- Hand control for a mower's cutting height: seven positions over 270°, each felt as a click.
- Datum: the dial's axis, heights in mm above the lawn. Angles run anticlockwise seen from above, from 0° at the mower's rear (+x).
- It sits on a tower 94 across with its top at 211. Stay inside that circle and below 245.
- Shaft: about 11 diameter with two flats 9 apart, ending at 222. The flats lie along x when the dial rests against the stop's 0° end. A 4.2 screw with a 15 washer goes into its end.
- A sprung 6 ball in the tower pushes up with 5 to 8 N, centre at 210.2, 33 from the axis, at -45°.
- A fixed stop on the tower fills 40° of arc, from 0° to 40°, at 21.9 to 24.5 radius, up to height 215.
- A scale ring, 33 bore and 50 outside, lies on top.
- Turning takes about 0.4 Nm; a forced hand gives 3 Nm at the ends.
- Sun, rain, wet gloves; 30,000 a year.

The forced 3 Nm should not reach the shaft. A lug of 50° under the dial meets the tower's 40° stop, which leaves 270°. It takes 3 / 0.0232 = 130 N on a face of about 8 mm², or 17 MPa. ASA bears that and keeps its colour in the sun.

The dial is a shell 83 mm across with 2.2 mm walls, so it cools quickly. Five plain, hollow grips and one split grip stand on it. They give a wet glove something to push, and the split one can be told by touch.

A ring on the underside has seven V notches 45° apart. Their flanks slope at 30°, so the ball clicks in and rolls out under a turn of the hand.

The shaft's flats have 0.08 mm of play on each side. A well in the top takes screw and washer below the scale ring. All of it draws straight along the axis.

The model, in CadQuery:

```python
"""Dial."""

import math
import cadquery as cq

THIN = 2.2                  # small mouldings
CLEAR_D = 4.6
TOWER_Z = 211
DIAL_D, DIAL_FOOT, DIAL_Z, DIAL_LUGS, DIAL_SPLIT_LUG = 83, 212, 232, 6, 240
RING_BORE = 33
DIAL_TURN = 270
DIAL_STEPS = 7
DIAL_LUG_ARC = 50
DIAL_LUG_R = 23.2
DIAL_SEAT = 226.8
CAM_STUB = 11
CAM_FLATS = 9
CAM_END = 222
DETENT_R = 33
DETENT_Z = 210.2
BALL_D = 6


def tan(degrees):
    return math.tan(math.radians(degrees))


def polar(r, degrees):
    return r * math.cos(math.radians(degrees)), r * math.sin(math.radians(degrees))


def box(x, y, length, width, r):
    return [(x + i * length / 2, y + j * width / 2, r) for i, j in ((-1, -1), (1, -1), (1, 1), (-1, 1))]


def outline(corners, z=0, inset=0):
    """A closed outline through corners (x, y) or (x, y, radius), moved inward by inset."""
    points = [cq.Vector(c[0], c[1], z) for c in corners]
    sense = math.copysign(1, sum(a.cross(b).z for a, b in zip(points, points[1:] + points[:1])))
    bends = []
    for k, (corner, point) in enumerate(zip(corners, points)):
        into = (point - points[k - 1]).normalized()
        out = (points[(k + 1) % len(points)] - point).normalized()
        turn = math.atan2(into.cross(out).z, into.dot(out))
        both = into + out
        point = point + cq.Vector(-both.y, both.x, 0) * (sense * inset / (1 + into.dot(out)))
        r = max(corner[2] - inset * sense * math.copysign(1, turn), 0.4) if len(corner) > 2 else 0
        reach = r * abs(math.tan(turn / 2))
        middle = point + (out - into).normalized() * (r / math.cos(turn / 2) - r)
        bends.append((point - into * reach, middle, point + out * reach, r))
    edges = []
    for (start, middle, end, r), following in zip(bends, bends[1:] + bends[:1]):
        if r:
            edges.append(cq.Edge.makeThreePointArc(start, middle, end))
        edges.append(cq.Edge.makeLine(end, following[0]))
    return cq.Wire.assembleEdges(edges)


def drafted(corners, z0, z1, inset=0, draft=0.5):
    """A prism that narrows from z0 toward z1."""
    ends = [outline(corners, z0, inset), outline(corners, z1, inset + abs(z1 - z0) * tan(draft))]
    return cq.Workplane(obj=cq.Solid.makeLoft(ends, True))


def turned(profile):
    """A solid of revolution about the Z axis, from (radius, height) points."""
    return cq.Workplane("XZ").polyline(profile).close().revolve(360, (0, 0, 0), (0, 1, 0))


def dome(profile, depth):
    """A cover of revolution, from its rim up to its axis, as a solid less depth."""
    (r, z), top = profile[0], profile[-1][1]
    section = outline([(-depth, z - 2 * depth), (r, z - 2 * depth), *profile[1:-1], (-depth, top)], 0, depth)
    return (
        cq.Workplane(obj=section)
        .toPending()
        .revolve(360, (0, 0, 0), (0, 1, 0))
        .rotate((0, 0, 0), (1, 0, 0), 90)
    )


def taper(z0, z1, d, draft=0.5):
    """A round boss or hole, d across at z0, that narrows toward z1; a negative draft widens it."""
    return turned([(0, z0), (d / 2, z0), (d / 2 - abs(z1 - z0) * tan(draft), z1), (0, z1)])


def boss(tip, root, d):
    return taper(tip, root, d, -0.5)


def dial_body(depth):
    r = DIAL_D / 2
    body = dome([(r, DIAL_FOOT), (r - 0.3, DIAL_FOOT + 7), (r - 3, DIAL_FOOT + 9), (30, DIAL_FOOT + 11, 3), (27, DIAL_Z), (0, DIAL_Z)], depth)
    crown = dome([(r - 0.2, DIAL_FOOT), (r - 0.8, DIAL_Z - 5.5), (27.5, DIAL_Z - 0.3), (0, DIAL_Z - 0.3)], depth)
    grip = drafted([(20, -6.5), (46, -4.5), (46, 4.5), (20, 6.5)], DIAL_FOOT + 3, DIAL_Z + 1, depth, 4)
    for k in range(1, DIAL_LUGS):
        body = body.union(crown.intersect(grip.rotate((0, 0, 0), (0, 0, 1), DIAL_SPLIT_LUG + 360 * k / DIAL_LUGS)))
    if not depth:
        for y in (-4.5, 4.5):
            rib = drafted(box(36, y, 20, 3, 0.6), DIAL_Z + 1, DIAL_FOOT + 3, draft=-2)
            body = body.union(crown.intersect(rib.rotate((0, 0, 0), (0, 0, 1), DIAL_SPLIT_LUG)))
    return body


def cam_stub(play, foot):
    """The shaft's upper end with its two flats, grown by play."""
    flats = drafted(box(0, 0, 20, CAM_FLATS + 2 * play, 1), CAM_END, foot, draft=-0.5)
    return taper(CAM_END, foot, CAM_STUB - 0.5 + 2 * play, -0.5).intersect(flats)


well, apex = CAM_END + 2.8, DETENT_Z + BALL_D / 2 / math.sin(math.radians(60))
notch = (
    cq.Workplane("YZ", origin=(DETENT_R - 3, 0, 0))
    .polyline([(0, apex), (-4 * tan(60), apex - 4), (4 * tan(60), apex - 4)])
    .close()
    .extrude(6)
)
lug = [polar(DIAL_LUG_R - 1.3, 0), polar(DIAL_LUG_R + 1.3, 0), (*polar(DIAL_LUG_R + 3.8, -DIAL_LUG_ARC / 2), 20), polar(DIAL_LUG_R + 1.3, -DIAL_LUG_ARC),
       polar(DIAL_LUG_R - 1.3, -DIAL_LUG_ARC), (*polar(DIAL_LUG_R + 1, -DIAL_LUG_ARC / 2), 18)]                         # meets the tower's end stop
more = (DIAL_Z - DIAL_FOOT) * tan(1)
tube = turned([(DETENT_R - 1.2, DIAL_FOOT), (DETENT_R + 1.2, DIAL_FOOT), (DETENT_R + 1.2 + more, DIAL_Z), (DETENT_R - 1.2 - more, DIAL_Z)])
inside = dial_body(1)

dial = (
    dial_body(0)
    .cut(dial_body(THIN))
    .union(taper(well - 2.5, DIAL_Z - 1, RING_BORE - 1.5, -1.5))
    .union(boss(TOWER_Z + 0.3, well - 1, CAM_STUB + 5))
    .union(inside.intersect(tube))
    .union(inside.intersect(drafted(lug, DIAL_FOOT, DIAL_Z, draft=-0.5)))
)
for k in range(DIAL_STEPS):
    dial = dial.cut(notch.rotate((0, 0, 0), (0, 0, 1), -45 + DIAL_TURN * k / (DIAL_STEPS - 1)))
dial = (
    dial.cut(taper(DIAL_Z, well, RING_BORE - 5.5, 1))
    .union(boss(DIAL_SEAT, well - 1, 10))
    .cut(taper(CAM_END, DIAL_SEAT, CLEAR_D, 0))
    .cut(cam_stub(0.08, TOWER_Z))
)

result = dial
```
